Please design the middle plank of a training station's worktop. It fills a gap 368 mm long (left to right) and 135 mm deep between two other planks, flush with them at 22 mm thick. Datum: front left corner.

- Top and underside take T-nuts for 8 mm slots, in rows 45 and 90 mm from the front.
- At each end an edge profile is held by M6 screws at mid-thickness, 22.5 and 112.5 mm from the front.
- Cables come up through a grommet for a 28 mm hole, centred 312 mm from the left and 22 mm from the front.

The plank rests on rails near both ends. A column stands on the two slot rows, 40 mm right of the middle, on four M6 screws; at worst it twists the plank about its length with 77 N m. Dry classroom, hands and tools on it daily. 120 a year.

A constant section with slots on both faces calls for extrusion, and a stock plank profile in 6063-T6 needs no die of ours. It is sawn to 368 mm and anodised against wear.

The slots are 9 mm deep from each face, which leaves a 4 mm web between them. Their lips are 3 mm thick. If the column's screws, 45 mm apart, take the whole 77 N m, each pulls with 855 N; over a 16 mm nut that is only 9 MPa of shear in the lips. Flat hollows between the slots save weight.

Each cell has a 5 mm core, which is the tapping size for M6, so the end threads need no drilling. They are 18 mm deep. The end nearer the column takes about 47 N m, or 520 N on each of its two screws.

The cable hole is milled. It stays 1.5 mm clear of the slot beside it and ends 24 mm before the end threads.

The part in build123d (millimetres):

```python
"""Narrow plank, drawn on end. The origin is the front left corner at mid-thickness; x runs to the rear, y up and z to the right.
So UP, DOWN and FRONT below point to the worktop's right, left and underside."""

from typing import NamedTuple
from build123d import *

FRONT = (0, -1, 0)
UP = (0, 0, 1)
DOWN = (0, 0, -1)
SIDES = (-1, 1)
PITCH = {3: 0.5, 4: 0.7, 5: 0.8, 6: 1, 8: 1.25, 10: 1.5}


class Slot(NamedTuple):
    opening: float
    lip: float
    width: float
    knee: float
    floor: float
    depth: float


DECK_SLOT = Slot(8.2, 3, 15, 6, 10, 9)
DECK_T, CELL, DECK_CORE = 22, 45, 5
PLANK_LENGTH, PLANK_FRONT = 368, -60
WIDE_CELLS, NARROW_CELLS = 4, 3
SLOT_Y = [PLANK_FRONT + CELL * k for k in range(11)]
GROMMET_AT, GROMMET_HOLE = (128, 142), 28


class Bore(NamedTuple):
    """A hole from the point at, along way. tap, tapped: its thread and that thread's length; sunk: (d, depth) of a counterbore."""

    at: tuple
    way: tuple
    d: float
    depth: float
    through: bool = False
    tap: float = 0
    tapped: float = 0
    pitch: float = 0
    sunk: tuple = ()
    reamed: bool = False


def plain(d, at, way, depth):
    return Bore(at, way, d, depth, True)


def tapped(m, at, way, length, through=False, pitch=0, depth=0):
    pitch = pitch or PITCH[m]
    return Bore(at, way, round(m - pitch + 0.01, 1), depth or (length if through else length + 3 * pitch), through, m, length, pitch)


def span(size, middle=0):
    return middle - size / 2, middle + size / 2


def pin(d, at, way, length, mode=Mode.ADD):
    add(Solid.make_cylinder(d / 2, length, Plane(at, z_dir=way)), mode=mode)


def polygon(corners):
    """A face in XY through corners (x, y) or (x, y, radius)."""
    face = Face(Wire.make_polygon([c[:2] for c in corners]))
    for x, y, r in (c for c in corners if len(c) > 2 and c[2]):
        face = face.fillet_2d(r, [face.vertices().sort_by_distance((x, y, 0))[0]])
    return face if face.normal_at().Z > 0 else -face


def oblong(x, y, r=0):
    return [(x[0], y[0], r), (x[1], y[0], r), (x[1], y[1], r), (x[0], y[1], r)]


def mirrored(half):
    return [*half, *((-x, *rest) for x, *rest in reversed(half))]


def drill(bores):
    for b in bores:
        for d, depth in [(b.d, b.depth), (b.tap, b.tapped), *([b.sunk] if b.sunk else [])]:
            if d:
                pin(d, b.at, b.way, depth, Mode.SUBTRACT)


def t_slots(slot, places):
    """Cuts T-slots from the sketch at (x, y, turn); unturned, a slot opens toward +y."""
    half = [(slot.opening / 2, 0), (slot.opening / 2, -slot.lip), (slot.width / 2, -slot.lip), (slot.width / 2, -slot.knee), (slot.floor / 2, -slot.depth)]
    add([Location((x, y, 0), turn) * polygon(mirrored(half)) for x, y, turn in places], mode=Mode.SUBTRACT)


def end_threads(length, m=8, depth=24, x=0):
    return [tapped(m, (x, 0, 0), UP, depth), tapped(m, (x, 0, length), DOWN, depth)]


def plank_section(cells):
    with BuildSketch() as s:
        add(polygon(oblong((0, cells * CELL), span(DECK_T), 1)))
        t_slots(DECK_SLOT, [(CELL * k, side * DECK_T / 2, 90 - 90 * side) for k in range(1, cells) for side in SIDES])
        with Locations([(CELL * (k + 0.5), 0) for k in range(cells)]):
            Circle(DECK_CORE / 2, mode=Mode.SUBTRACT)
            with GridLocations(0, 14, 1, 2):
                RectangleRounded(26, 4, 1, mode=Mode.SUBTRACT)
    return s.sketch


PLANK_THREADS = [b for k in (0.5, 2.5) for b in end_threads(PLANK_LENGTH, 6, 18, CELL * k)]
CABLE_HOLE = plain(GROMMET_HOLE, (GROMMET_AT[1] - SLOT_Y[WIDE_CELLS], DECK_T / 2, PLANK_LENGTH / 2 + GROMMET_AT[0]), FRONT, DECK_T)
section = plank_section(NARROW_CELLS)
length = PLANK_LENGTH
bores = PLANK_THREADS + [CABLE_HOLE]

with BuildPart() as p:
    extrude(section, length, dir=UP)
    drill(bores)

result = p.part
```
